Heat from two bare chips has to cross a gap between a circuit board's copper back and a metal housing. The gap is 0.6 mm when the housing is closed, and casting and board tolerances vary it.

The chips are on the board's other side, each 3 x 2.4 mm, centred 1.75 mm either side of the middle. A small laser array and a photodiode array sit just behind them. Together they give off up to 3.4 W. The housing offers a flat face 33 mm long in a channel 11.3 mm wide. The piece must also press the board gently onto its supports, and stay put during assembly with nothing else to hold it. Case temperature reaches 70 °C; 100,000 pieces a year.

A gap that varies needs something soft, so this is ceramic-filled silicone sheet, tacky enough to hold itself in place. At 0.8 mm thick it is squeezed by 0.2 mm, or 25%. That takes up tolerances and supplies the force on the board.

The outline is 11 x 16 mm, far larger than the chips, because the board's copper spreads their heat before it reaches the pad. With 6 W/mK material the resistance is 0.0006 / (6 x 0.000176) = 0.57 K/W, about 2 K at 3.4 W if the spread is even. The width nearly fills the channel; squeezed material can move along its length.

A steel-rule die cuts it, and the 0.8 mm corner radii suit a bent rule.

The model, in FreeCAD:

```python
"""Thermal pad."""

import FreeCAD as App
import Part
from FreeCAD import Vector

PAD = (11, 16, 0.8)
PAD_R = 0.8

pad = Part.makeBox(*PAD, Vector(-PAD[0] / 2, -PAD[1] / 2, 0))
upright = [
    e for e in pad.Edges
    if abs(e.Vertexes[0].Z - e.Vertexes[1].Z) > PAD[2] / 2
]
result = pad.makeFillet(PAD_R, upright)

Part.show(result)
```
